- Carries the free end of a robot vacuum's sweeping roller, and comes out with it for cleaning.
- Datum: roller axis, measured outward from the face of the roller's end.
- A steel pin, 3 mm across, stands out of that face by 6 mm and turns with the roller at 1,350 rpm.
- The fixed wall lies from 5.8 to 8 mm. Its notch is open below, 10.3 mm wide, with its roof 5.1 mm above the axis.
- A removable cover closes the notch 5.0 mm below the axis and has a stop at 9.2 mm.
- Side load 2.5 N in running, 6 N at a jam.
- Hair and fine dust all round; no oiling by the user.
- Needed: 20,000 a year.

The bush must stand still in an open notch while the pin turns in it, so its outside is square: 9.8 mm, which leaves 0.2 to 0.3 mm at the roof and the sides. It can't spin, and it drops out with the roller once the cover is off.

Acetal runs dry on steel. It stands about 0.1 MPa x m/s, and on a pin that ends at 6 mm the bush misses that. 5.6 mm of such a pin lies in the bore, but the wall holds the bush only from 5.8 mm outward. So the bush tips by its play, about 2 degrees, and the load sits on about the last 0.4 mm of the pin: 2.5 / (3 x 0.4) = 2.1 MPa at 0.21 m/s, or 0.44 MPa x m/s, four times too much. So the designer of the roller's end is asked for a pin that stands out by 7.5 mm instead of 6, and the bore is drawn for that pin: it ends 8 mm from the roller's end, which leaves a floor of 1 mm. The load then spreads over 2 x (7.5 - 5.8) = 3.4 mm: 0.25 MPa, or 0.05 MPa x m/s.

The square is 4 mm long and reaches past both faces of the wall. A round neck, 7.5 mm across, runs inward to 0.4 mm from the roller's end, so little of the pin is bare for hair to wind on. The 3.2 mm bore is blind, with a 1 mm floor that keeps dust out from the far side, and it ends 0.5 mm beyond the longer pin, so the neck meets the roller's end before the pin meets the floor. The outer face stops 0.2 mm short of the cover's stop.

It is moulded in one shot, with the parting line at the foot of the square.

CAD program (build123d, mm):

```python
"""Roller bush. The z axis is the roller's and points outward; the face of the roller's end lies at z = 76."""

from math import atan2, cos, radians, tan
from build123d import *

def oblong(x0, x1, y0, y1, r=0):
    """The corners of a rectangle, each with its radius."""
    return [(x0, y0, r), (x1, y0, r), (x1, y1, r), (x0, y1, r)]


THIN = 2  # flange on the roller's end
DRAFT = 1
CHAMBER_X = 84


def slope(angle):
    return tan(radians(angle))


def outline(corners, z, grow=0, least=0.3):
    """A closed wire at height z through corners (x, y, radius), grown outward; no round gets smaller than least."""
    spots = [Vector(c[0], c[1], z) for c in corners]
    hand = 1 if sum(a.cross(b).Z for a, b in zip(spots, spots[1:] + spots[:1])) > 0 else -1
    bends = []
    for k, c in enumerate(corners):
        a, b = (spots[k] - spots[k - 1]).normalized(), (spots[(k + 1) % len(spots)] - spots[k]).normalized()
        turn = atan2(a.cross(b).Z, a.dot(b))
        out = Vector(a.Y + b.Y, -a.X - b.X).normalized() * hand
        tip, convex = spots[k] + out * (grow / cos(turn / 2)), 1 if turn * hand > 0 else -1
        r = max(c[2] + convex * grow, least) if len(c) > 2 and c[2] else 0
        leg = r * abs(tan(turn / 2))
        bends.append((tip - a * leg, tip - out * (convex * r * (1 / cos(turn / 2) - 1)), tip + b * leg, r))
    edges = []
    for (start, mid, end, r), following in zip(bends, bends[1:] + bends[:1]):
        edges += [Edge.make_three_point_arc(start, mid, end)] if r else []
        edges += [Edge.make_line(end, following[0])]
    return Wire(edges)


def ruled(*outlines):
    return Solid.make_loft(outlines, ruled=True)


def pad(corners, z0, z1, grow=0, draft=DRAFT, least=0.3):
    """An extrusion of the outline from z0 to z1 that narrows by the draft on its way."""
    if not draft:
        return Solid.extrude(Face(outline(corners, z0, grow, least)), (0, 0, z1 - z0))
    return ruled(outline(corners, z0, grow, least), outline(corners, z1, grow - abs(z1 - z0) * slope(draft), least))


def peg(at, z0, z1, d, draft=DRAFT):
    """A round boss or hole, d across at z0, that narrows toward z1."""
    plane, high = Plane((at[0], at[1], z0), x_dir=(1, 0, 0), z_dir=(0, 0, 1 if z1 > z0 else -1)), abs(z1 - z0)
    return Solid.make_cone(d / 2, d / 2 - high * slope(draft), high, plane) if draft else Solid.make_cylinder(d / 2, high, plane)


def bore(at, z0, z1, d):
    return peg(at, z0, z1, d, 0)


def cut(*tools):
    add(list(tools), mode=Mode.SUBTRACT, clean=False)


def join(*features):
    add(list(features), clean=False)


CORE_TO = 74

with BuildPart() as bush:
    add(pad(oblong(-4.9, 4.9, -4.9, 4.9, 1), CHAMBER_X - 3, CHAMBER_X + 1), clean=False)
    join(peg((0, 0), CHAMBER_X - 2.7, CORE_TO + THIN + 0.4, 7.5))
    cut(bore((0, 0), 70, CHAMBER_X, 3.2))  # for a pin that stands out by 7.5, to z = 83.5

result = bush.part
```
